We need 1,500 covers a year to close the back of a servo motor over its encoder, keep out coolant spray and carry the signal receptacle. From the joint face, the motor's rear bracket offers a 127 mm square outline with its sides 80 mm wide, the corners between them notched to 64.5 mm from the shaft axis, and a 46 mm wide pad on top, 64 mm above the axis, a 112.5 mm spigot 5 mm long with an O-ring round it, and four M4 threads at 66 mm radius, the first 60° from horizontal; the encoder and its wiring fill a 102 mm circle to 52 mm deep, and a fitter can reach the screws only from behind. The receptacle points straight up, centred 37 mm from the joint face: its flange is 41.3 mm square with M3 screws on a 31.75 mm square, its 31.6 mm tail hangs 8 mm below and its solder cups 13 mm, and its flange may sit up to 90 mm above the shaft axis, while the cover may be 90 mm deep.

A deep cup with a connector base on one side is a casting's shape. I use A356 in a gravity die, with a side core for the base, and machine only the joint, the mouth, the end face, the connector seat and the screw holes.

The mouth is bored to 112.6 mm, 0.05 mm clear of the spigot on the radius, and opens with a lead-in so that it slides over the O-ring without cutting it. The room inside tapers by 2° for the core and ends at 54.5 mm, which clears the encoder by 2.5 mm and leaves a 3.5 mm end wall.

Outside, the body is a tapered octagon on a 10 mm flange. Pockets over the screw holes are open to the rear, so a straight key reaches all four screws.

The connector seat lies 72 mm above the axis. That keeps the solder cups about 60 mm out, above the wiring's 51 mm. The base is 43 mm wide, and its M3 threads are 9.6 mm deep.

CAD program (build123d, mm):

```python
"""Encoder cover.

The joint face lies at z = 0, with Z rearward along the shaft axis and Y up, to the receptacle.
Names that end in _X are stations along the shaft, from the motor's mounting face.
"""

from math import cos, radians, sin, tan
from build123d import *

STATOR_X = 43
RING_T = 3  # as faced; the welded stator is milled to its length within 0.05
STACK_L = 140
STACK_X = STATOR_X + RING_T
REAR_X = STACK_X + STACK_L + RING_T
REAR_L = 73
COVER_X = REAR_X + REAR_L
COVER_L = 58
SIGNAL_X = 299
HALF = 63.5
LOBE = 40  # half the width of a side, over its two lobes
LOBE_R, LOBE_RUN_OUT = 5, 0.5
DIAGONAL = 64.5  # from the axis to the floor of a corner relief
RELIEF_R = 4
SCREW_CIRCLE_R = 66
COVER_SCREW_ANGLE = 60
EDGE_BREAK = 0.3  # chamfer where a cut face meets the outside
DRAFT = 1
CORE_DRAFT = 2
STOCK = 1
SPIGOT_PLAY = 0.05
NOTCH_SIDE = 26.5
COVER_SPIGOT_R = 56.25
COVER_SPIGOT_L = 5
PAD_W = 46
PAD_TOP = 64
COVER_FLANGE_T = 10
OCTAGON_END = 51
OCTAGON_FLATS, OCTAGON_FLAT_SLOPE = 63, 4.2
OCTAGON_CORNERS, OCTAGON_CORNER_SLOPE = 64, 7
SCREW_RELIEF = 52.5
BOSS_R, BOSS_EDGE, COVER_END_WALL = 57.5, 1.5, 3.5
BASE_W = 43
BASE_R = 3.5
SIGNAL_TOP = 72
BASE_BORE = 33
BASE_EDGE = 0.8  # cast bevel where the signal base meets the cover's end face
SHELL_HOLES = 31.75
BASE_THREAD_DEPTH = 9.6
COVER_BORE_R = COVER_SPIGOT_R + SPIGOT_PLAY
COVER_MOUTH = [(COVER_BORE_R + 0.6, 0), (COVER_BORE_R, 1), (COVER_BORE_R, COVER_SPIGOT_L + 1),
               (COVER_BORE_R - 2, COVER_SPIGOT_L + 3)]


def polar(r, angle):
    return r * cos(radians(angle)), r * sin(radians(angle))


def circle_of(r, count, first=0):
    return [polar(r, first + k * 360 / count) for k in range(count)]


COVER_SCREWS = circle_of(SCREW_CIRCLE_R, 4, COVER_SCREW_ANGLE)
SHELL_SCREWS = [(i * SHELL_HOLES / 2, j * SHELL_HOLES / 2) for i, j in ((1, 1), (-1, 1), (-1, -1), (1, -1))]
COARSE_PITCH = {3: 0.5, 4: 0.7, 6: 1}


def top_plane(height, z):
    """A face on the connector side of a casting."""
    return Plane((0, height, z), x_dir=(1, 0, 0), z_dir=(0, 1, 0))


def half_section(points):
    """A closed contour of (radius, z), ready to revolve about Z."""
    with BuildSketch(Plane.XZ) as contour:
        Polygon(*points, align=None)
    return contour.sketch


def cored_section(points, *roundings):
    """The contour of a cast room; each rounding is a height and the radius of the corners there."""
    with BuildSketch(Plane.XZ) as contour:
        Polygon(*points, align=None)
        for floor, radius in roundings:
            fillet([v for v in contour.vertices() if v.X > 0 and abs(v.Y - floor) < 0.01], radius)
    return contour.sketch


def closed_to_axis(contour):
    return half_section([*contour, (0, contour[-1][1]), (0, contour[0][1])])


def disc(r, z=0, at=((0, 0),)):
    with BuildSketch(Plane.XY.offset(z)) as discs:
        with Locations(*at):
            Circle(r)
    return discs.sketch


def square(half, z=0, turn=0):
    with BuildSketch(Plane.XY.offset(z)) as shape:
        Rectangle(2 * half, 2 * half, rotation=turn)
    return shape.sketch


def lobed(z=0, inset=0):
    """The body's section with its eight lobes and four corner reliefs; the side flats still trim the lobes."""
    side, lobe = HALF + LOBE_RUN_OUT - inset, LOBE - inset
    foot = (DIAGONAL - inset) / cos(radians(45)) - lobe
    quarter = [Vector(side, lobe), Vector(foot, lobe), Vector(lobe, foot), Vector(lobe, side)]
    with BuildSketch(Plane.XY.offset(z)) as shape:
        Polygon(*[corner.rotate(Axis.Z, 90 * k) for k in range(4) for corner in quarter], align=None)
        fillet(shape.vertices().sort_by_distance((0, 0, 0))[8:], LOBE_R - inset)
        fillet(shape.vertices().sort_by_distance((0, 0, 0))[:8], RELIEF_R + inset)
    return shape.sketch


def lobe_pockets(floor, radius, z, sides):
    """Rounded corners that open one lobe of each side; sides holds 1, -1 or both."""
    size = 24
    with BuildSketch(Plane.XY.offset(z)) as pockets:
        with PolarLocations(0, 4):
            with Locations(*[(floor + size / 2, side * (NOTCH_SIDE + size / 2)) for side in sides]):
                RectangleRounded(size, size, radius)
    return pockets.sketch


def tap_drill_depth(d, depth):
    return depth + 2 * COARSE_PITCH[d]


def tapped_hole(d, depth):
    """A blind coarse thread below z = 0, with the tap drill's hole and point under it."""
    r, floor = (d - COARSE_PITCH[d]) / 2, -tap_drill_depth(d, depth)
    with BuildPart() as hole:
        revolve(half_section([(0, 0), (d / 2, 0), (d / 2, -depth), (r, -depth), (r, floor),
                              (0, floor - r / tan(radians(70)))]), Axis.Z)
    return hole.part


def face_outline(piece, plane):
    """The outline of the widest face that a piece has in a plane."""
    faces = [face for face in piece.faces().filter_by(plane) if abs(plane.to_local_coords(face.center()).Z) < 0.01]
    return max((face.outer_wire() for face in faces), key=lambda outline: outline.length)


def cover_casting():
    signal_z = SIGNAL_X - COVER_X
    base_front, end = signal_z - BASE_W / 2, COVER_L + STOCK
    with BuildPart() as octagon:
        extrude(square(OCTAGON_FLATS, COVER_FLANGE_T), OCTAGON_END - COVER_FLANGE_T, taper=OCTAGON_FLAT_SLOPE)
        extrude(square(OCTAGON_CORNERS, COVER_FLANGE_T, 45), OCTAGON_END - COVER_FLANGE_T,
                taper=OCTAGON_CORNER_SLOPE, mode=Mode.INTERSECT)
        fillet(octagon.faces().sort_by(Axis.Z)[-1].edges(), 1)
        extrude(lobe_pockets(SCREW_RELIEF, RELIEF_R, COVER_FLANGE_T, [1]), OCTAGON_END, taper=-DRAFT, mode=Mode.SUBTRACT)
        extrude(lobe_pockets(SCREW_RELIEF, RELIEF_R, COVER_FLANGE_T, [-1]), OCTAGON_END, taper=-DRAFT, mode=Mode.SUBTRACT)
    with BuildPart() as base:
        with BuildSketch(Plane.XY.offset(base_front - 1)):
            with Locations((0, SIGNAL_TOP + 1.9)):
                Rectangle(BASE_W + 0.6, 24, align=(Align.CENTER, Align.MAX))
        extrude(amount=end - base_front + 1, taper=DRAFT)
        split(bisect_by=Plane((0, PAD_TOP - 2, base_front), z_dir=(0, -tan(radians(CORE_DRAFT)), 1)))
        fillet([e for e in base.faces().sort_by(Axis.Z)[0].edges() if abs(e.center().X) > 1], BASE_R)
        chamfer([e for e in base.faces().sort_by(Axis.Z)[-1].edges() if abs(e.center().X) > 1], BASE_EDGE + STOCK)
    edge_z = COVER_L - BOSS_EDGE
    edge_r = BOSS_R - (edge_z - OCTAGON_END) * tan(radians(CORE_DRAFT))
    with BuildPart() as casting:
        extrude(lobed(-STOCK), COVER_FLANGE_T + STOCK, taper=DRAFT)
        extrude(square(HALF, -STOCK), COVER_FLANGE_T + STOCK, taper=DRAFT, mode=Mode.INTERSECT)
        add(octagon.part)
        revolve(closed_to_axis([(BOSS_R, OCTAGON_END), (edge_r, edge_z), (edge_r - BOSS_EDGE - STOCK, end)]), Axis.Z)
        with BuildSketch(Plane.XY.offset(-STOCK)):
            with Locations((0, PAD_TOP)):
                Rectangle(PAD_W + 1, 12, align=(Align.CENTER, Align.MAX))
        extrude(amount=OCTAGON_END - 1.5 + STOCK, taper=DRAFT)
        add(base.part)
        mouth_r, inside = COVER_BORE_R - 0.8, COVER_L - COVER_END_WALL
        room = [(0, -STOCK), (mouth_r, -STOCK), (mouth_r - 56 * tan(radians(CORE_DRAFT)), inside), (0, inside)]
        revolve(cored_section(room, (inside, 2)), Axis.Z, mode=Mode.SUBTRACT)
        with BuildSketch(top_plane(SIGNAL_TOP + 2, signal_z)):
            Circle(BASE_BORE / 2 + 0.3)
        extrude(amount=-25, taper=CORE_DRAFT, mode=Mode.SUBTRACT)
    return casting.part


with BuildPart() as cover:
    add(cover_casting())
    extrude(disc(90), -5, mode=Mode.SUBTRACT)
    extrude(disc(90, COVER_L), 5, mode=Mode.SUBTRACT)
    revolve(closed_to_axis(COVER_MOUTH), Axis.Z, mode=Mode.SUBTRACT)
    extrude(disc(4.5 / 2, 0, COVER_SCREWS), COVER_FLANGE_T, mode=Mode.SUBTRACT)
    with Locations(top_plane(SIGNAL_TOP, SIGNAL_X - COVER_X)):
        Box(50, 50, 5, align=(Align.CENTER, Align.CENTER, Align.MIN), mode=Mode.SUBTRACT)
        with Locations(*SHELL_SCREWS):
            add(tapped_hole(3, BASE_THREAD_DEPTH), mode=Mode.SUBTRACT)
    for plane in (Plane.XY, top_plane(SIGNAL_TOP, 0)):
        chamfer(face_outline(cover, plane).edges(), EDGE_BREAK)

result = cover.part
```
